- Holds the lower end of a hydraulic damper in the shin frame of a prosthetic leg.
- Datum: the damper's mid-plane, y toward the other leg.
- Damper: two lined bushes, 12 mm bore, at y = ±1.5 to ±16.5, in a lug that ends at ±12.5.
- Frame: 12 mm holes at y = 30 to 38 and y = -30 to -35.5. The negative end is on show, in a recess 2.5 mm deep. A radial M3 set screw comes from behind at y = 33.
- A cover leaves 8 mm beyond the frame at the positive end.
- Load 7.4 kN at most, across the pin; the damper swings at every step, through 7.4 degrees at most.
- Rain and dirt.
- Yearly need: 30.

Bending decides the material. Each frame side takes 3.7 kN, about 26.5 mm out from the middle of the lug's half, which makes some 98 N m. On a 12 mm pin that is about 580 MPa, too much for soft stainless. Hardened 420 carries it, resists rust and gives the bushes a hard surface to run on. The pin is turned, hardened, ground to 11.97 mm and blackened.

It goes in from the covered side and stops on a head 16 mm across and 2 mm thick. The other end finishes level with the floor of the visible recess, so nothing stands out there.

A flat 3.3 mm wide and 0.8 mm deep takes the set screw and stops the pin from turning or creeping out. The head has a flat on the same side, so the fitter can line up the hidden one.

CAD program (build123d, mm):

```python
"""Pivot pin, drawn along z from the damper's mid-plane. z runs against the brief's y, so the head under z = -38 lies beyond y = 38; x points backward."""

import math
from collections import namedtuple
from build123d import *

Drilled = namedtuple("Drilled", "at along d depth tap tap_depth pitch", defaults=(0, 0, 0))
LEAD_IN = 0.5
PIN_HEAD_T, PIN_HEAD_RIM, PIN_HEAD_FLAT = 2, 2, 0.5  # the pin stops on a head, whose flat is turned like the set screw's
PIVOT_D = 12
PIVOT_HALF = 35.5
PIVOT_FLAT = 5.2
PIVOT_FLAT_W = 3.3
BLADE_BACK = 19
FRAME_HALF = 38
ROOM_HALF = 30
PIVOT = (6, -187)


def blend(*corners):
    """An outline through corners (x, y, radius)."""
    area = sum(a[0] * b[1] - b[0] * a[1] for a, b in zip(corners, corners[1:] + corners[:1]))
    corners = corners if area > 0 else corners[::-1]
    edges, ends = [], []
    for before, (x, y, r), after in zip(corners[-1:] + corners[:-1], corners, corners[1:] + corners[:1]):
        here = Vector(x, y)
        u, v = (Vector(*before[:2]) - here).normalized(), (Vector(*after[:2]) - here).normalized()
        half = math.acos(max(-1, min(1, u.dot(v)))) / 2
        ends.append((here + u * (r / math.tan(half)), here + (u + v).normalized() * (r / math.sin(half) - r) if r else None, here + v * (r / math.tan(half))))
    for (a, top, b), (c, _, _) in zip(ends, ends[1:] + ends[:1]):
        edges += [Edge.make_three_point_arc(a, top, b)] if top else []
        edges += [Edge.make_line(b, c)] if (c - b).length > 1e-6 else []
    return Face(Wire(edges))


def half_section(outside, inside=()):
    """Half of a round piece's section, from lists of (diameter, z) that both run upward."""
    inside = inside or ((0, outside[0][1]), (0, outside[-1][1]))
    return Plane.XZ * blend(*((d / 2, z, 0) for d, z in (*outside, *inside[::-1])))


def block(x0, x1, y0, y1, z0, z1):
    return Solid.make_box(x1 - x0, y1 - y0, z1 - z0, Plane((x0, y0, z0)))


def tapped(at, along, size, thread, depth=None, pitch=None):
    """A metric tapped hole, drilled three pitches past its thread."""
    pitch = pitch or {2.5: 0.45, 3: 0.5, 4: 0.7, 5: 0.8, 6: 1, 8: 1.25}[size]
    return Drilled(tuple(at), tuple(along), round((size - pitch) * 20 + 0.01) / 20 if size < 4 else round(size - pitch + 0.001, 1), depth or thread + 3 * pitch, size, thread, pitch)


FORE = (-1, 0, 0)


def pin_profile(d, z0, z1):
    return ((d - 1, z0), (d, z0 + LEAD_IN), (d, z1 - LEAD_IN), (d - 1, z1))


def headed(d, under, tip):
    """A pin whose head lies below under."""
    head, back = round(d + 2 * PIN_HEAD_RIM), under - PIN_HEAD_T
    return ((head - 1, back), (head, back + LEAD_IN), (head, under), (d, under), *pin_profile(d, under, tip)[2:])


PIVOT_LOCK = tapped((BLADE_BACK, ROOM_HALF + 3, PIVOT[1]), FORE, 3, 9)
PIVOT_PIN = headed(PIVOT_D - 0.03, -FRAME_HALF, PIVOT_HALF)
PIVOT_FLAT_ENDS = [side * PIVOT_FLAT_W / 2 - PIVOT_LOCK.at[1] for side in (-1, 1)]

with BuildPart() as part:
    revolve(half_section(PIVOT_PIN))
    add([block(PIVOT_FLAT, 10, -10, 10, *PIVOT_FLAT_ENDS), block(PIVOT_D / 2 + PIN_HEAD_FLAT, 20, -10, 10, -50, -FRAME_HALF + 1)], mode=Mode.SUBTRACT)

result = part.part
```
